- Lies between a metal ledge and the underside of a server or switch, so that the device neither scratches nor slides.
- Ledge: flat, anodised aluminium, 372 mm long and 7.5 mm wide, with 1.5 mm radii at its outer corners. A bend begins along the inner edge.
- The device must rest between 2.7 and 3.2 mm above the ledge, to meet its screw holes.
- Load: 245 N, sometimes on a short part of the length.
- Must stay on when devices are slid across it.
- From -20 to 60 °C, in damp vans and tool bags.
- 4,000 a year.

The screw height leaves room for 3 mm of rubber. EPDM stays flexible across the temperature range and isn't harmed by damp. Spread over the whole strip, 245 N is only 245 / (368 x 7) = 0.1 MPa; how far it sinks under a short device foot is to be tested.

The strip is 368 x 7 mm. That leaves 2 mm of ledge at each end and 0.25 mm along each side, so no edge overhangs to catch a sliding device, and none climbs the bend. The corners have the ledge's 1.5 mm radius, as a square corner is where peeling starts.

It is cut from adhesive-backed sheet on a steel-rule die, which suits a plain flat outline, and is pressed on by hand.

CAD program (CadQuery, mm):

```python
"""Rubber strip."""

import cadquery as cq

FLANGE_CORNER_R = 1.5
STRIP_T, STRIP_W, STRIP_L = 3, 7, 368  # the thickness brings the device level with its screw holes

result = (
    cq.Workplane("XY")
    .rect(STRIP_L, STRIP_W)
    .extrude(STRIP_T)
    .edges("|Z")
    .fillet(FLANGE_CORNER_R)
)
```
